- Sits in the groove of an aluminium tool rail and takes two M5 screws that pull a bracket down onto the rail.
- Measured from the rail's top face: lips 2 mm thick, mouth 7.5 mm wide; below them the groove is 10.5 mm wide and reaches 7.5 mm down, with bottom corners of 4 mm radius.
- The screws stand 10 mm apart along the groove, on its centre line. Their tips end 5.9 mm below the top face.
- Each screw is tightened to a pull of 3.5 kN, and is loosened and re-tightened at every tool change.
- The nut may be slid in from the rail's end. It must not turn with the screws.
- Damp, oily workshop air.
- Needed: 1,500 a year.

Both screws go into one nut, 20 mm long, so it cannot turn and its pull spreads along the lips. It is 10 mm wide in the 10.5 mm groove. Each shoulder bears on 1.25 mm of lip: 7,000 / (2 × 1.25 × 20) = 140 MPa on the rail.

A rib 7 mm wide and 0.7 mm high stands in the mouth. It centres the nut and adds thread where the screws are short. The thread runs through the full 5.2 mm, and the screws engage 4.6 mm of it, tips included. That short length and the repeated tightening call for steel rather than aluminium.

The lower corners have a 4 mm radius to follow the groove, and the nut stops 1 mm short of its floor. Free-cutting steel mills and taps cleanly; zinc plating keeps off rust.

The part in CadQuery (millimetres):

```python
"""Profile nut: origin in the rib's top, 1.3 mm below the rail's top face once tightened; z up, y along the groove."""

import cadquery as cq

M5 = 5
FINE_EDGE = 0.2
SLOT_PITCH = 10
SLOT_YS = (SLOT_PITCH / 2, -SLOT_PITCH / 2)
NUT_L, NUT_W, NUT_H, NUT_R = 20, 10, 5.2, 4
NUT_RIB_W, NUT_RIB_H = 7, 0.7

rib = (
    cq.Workplane("XY")
    .workplane(offset=-NUT_RIB_H)
    .box(NUT_RIB_W, NUT_L, NUT_RIB_H, centered=(True, True, False))
)

nut = (
    cq.Workplane("XY")
    .workplane(offset=-NUT_H)
    .box(NUT_W, NUT_L, NUT_H - NUT_RIB_H, centered=(True, True, False))
    .edges("|Y and <Z")
    .fillet(NUT_R)
    .union(rib)
    # One nut takes both screws
    .copyWorkplane(cq.Workplane("XY"))
    .pushPoints([(0, y) for y in SLOT_YS])
    .cskHole(M5, M5 + 2 * FINE_EDGE, 90)
)

result = nut
```
